At the front of an exoskeleton's pelvic belt one piece has to close the gap, and the wearer pulls on it to tighten the belt. We need 200 a year.

The belt is loop-faced webbing, 50 mm wide. On the smallest wearers its ends nearly touch; on the largest they stand 240 mm apart. The piece is sewn for good over the last 86 mm of the left end. On the right end it closes with hook tape, 48 mm wide and 1 mm thick, which lines its back and needs at least 60 mm of overlap to hold.

Allow for a pull of 150 N by hand. It bends round the belly, is opened and closed several times a day, and is the part that people see and touch first.

The length follows from the largest wearer: 86 mm sewn, 240 mm of gap and 60 mm of overlap make 386 mm. I make it about 411 mm, which leaves 25 mm for margins and for fingers to grip. As drawn, the hook tape runs to about 3 mm from the free end, which leaves fingers nothing to grip, and the seam line across that end just misses it. So I ask the tape's designer to end it 20 mm short of the free end, which still leaves 411 − 86 − 240 − 20 = 65 mm of overlap. A second seam line crosses the tab 23 mm from that end and holds the end of the tape, where every opening peels it.

Leather 1.5 mm thick bends round the belly and is pleasant to hold. A pull of 150 N makes only 150 / (50 × 1.5) = 2 MPa. On the shortest overlap the hooks carry 150 N over 48 × 60 mm, about 5 N per square centimetre.

The tab is 50 mm high like the belt, so it covers the hook tape by 1 mm above and below and keeps the hooks off clothing. The 5 mm corners don't curl up.

It is laser-cut flat, and the same pass marks the seam line 2.5 mm inside the edge and the one across the tape's end, so the sewing needs no template.

The part in CadQuery (millimetres):

```python
"""Pelvic tab."""

import math
import cadquery as cq

PELVIS_WIDTH = 390  # between the hip shields
SHIELD_T = 2.6
SHIELD_GAP = 1.3
DRIVE_Y = PELVIS_WIDTH / 2 + SHIELD_T + SHIELD_GAP
HOOK_T = 1  # hook tape; straps, belts and cushions have a loop face
RIB_DEPTH = 0.2
PELVIC_PAD_T = 8
BELT_T = 2
CUSHION_T = 10
PELVIS_OVAL = (DRIVE_Y - HOOK_T - CUSHION_T - BELT_T - PELVIC_PAD_T, 20, (72, 64), 32, 100, 106)
TAB_T = 1.5
TAB_CORNER = 5
PELVIC_TAB = (74, 460, 50)
STITCH_IN = 2.5
STITCH_W = 0.8
TAPE_SEAM = 23  # from the free end; the hook tape is to end 20 from it, which leaves room for fingers


def point(place, up=0):
    """X and Z of a point so far above a place."""
    x, _, z = (place * cq.Location((0, 0, up))).toTuple()[0]
    return x, z


def leg_length(leg):
    """A leg is a flat's length, or a roll's radius at the underside and its angle."""
    return leg[0] * math.radians(leg[1]) if isinstance(leg, tuple) else leg


def walk(legs):
    place = cq.Location()
    for leg in legs:
        if isinstance(leg, tuple):
            roll = cq.Location((0, 0, 0), (0, 1, 0), leg[1])
            place = place * cq.Location((0, 0, -leg[0])) * roll * cq.Location((0, 0, leg[0]))
        else:
            place = place * cq.Location((leg, 0, 0))
    return place


def oval(half_width, side, corner, flat, front_r, back_r):
    """The legs of a belt, from the right side forward and round."""
    half = [side, corner, flat, (front_r, 90 - corner[1])]
    front = 2 * (half_width + point(walk(half))[1])
    return [*half, front, *half[::-1], (back_r, 90), 2 * (half_width - back_r), (back_r, 90)]


def stretch(legs, start, end, out):
    """Place and legs of a layer that lies so far out on an oval, between two distances along it."""
    before, inside, run = [], [], 0
    for leg in legs:
        length = leg_length(leg)
        for into, low, high, grow in ((before, 0, start, 0), (inside, start, end, out)):
            share = (min(high, run + length) - max(low, run)) / length
            if share > 1e-6:
                into.append((leg[0] + grow, leg[1] * share) if isinstance(leg, tuple) else leg * share)
        run += length
    return walk(before) * cq.Location((0, 0, out)), inside


def band(place, legs, thickness, height, corner=0):
    """A strip along the legs, with rounded corners."""
    halves = [(leg[0], leg[1] / 2) if isinstance(leg, tuple) else leg / 2 for leg in legs for _ in range(2)]
    stops = [place * walk(halves[:k]) for k in range(len(halves) + 1)]
    under = [point(stop) for stop in stops]
    over = [point(stop, thickness) for stop in stops]

    profile = cq.Workplane("XZ").moveTo(*over[0])
    for course, side in ((legs, under), (legs[::-1], over[::-1])):
        profile = profile.lineTo(*side[0])
        for leg, middle, end in zip(course, side[1::2], side[2::2]):
            profile = profile.threePointArc(middle, end) if isinstance(leg, tuple) else profile.lineTo(*end)
    strip = profile.close().extrude(height / 2, both=True)

    if corner:
        # the shortest edges are those across the thickness, at the ends
        strip = strip.edges(cq.selectors.LengthNthSelector(0)).fillet(corner)
    return strip


legs = stretch(oval(*PELVIS_OVAL), PELVIC_TAB[0], PELVIC_TAB[1], PELVIC_PAD_T + BELT_T + HOOK_T)[1]
thickness = TAB_T
height = PELVIC_TAB[2]
corner = TAB_CORNER
seam = STITCH_IN


def inset(by, depth):
    layer = stretch(legs, by, sum(map(leg_length, legs)) - by, thickness - depth)
    return band(*layer, 2 * depth, height - 2 * by, corner - by)


def across(start):
    """A seam line from one long seam to the other, so far from the free end."""
    layer = stretch(legs, start, start + STITCH_W, thickness - RIB_DEPTH)
    return band(*layer, 2 * RIB_DEPTH, height - 2 * seam - STITCH_W)


result = (
    band(cq.Location(), legs, thickness, height, corner)
    .cut(inset(seam, RIB_DEPTH).cut(inset(seam + STITCH_W, 2 * RIB_DEPTH)))
    .cut(across(TAPE_SEAM))  # it holds the end of the hook tape
)
```
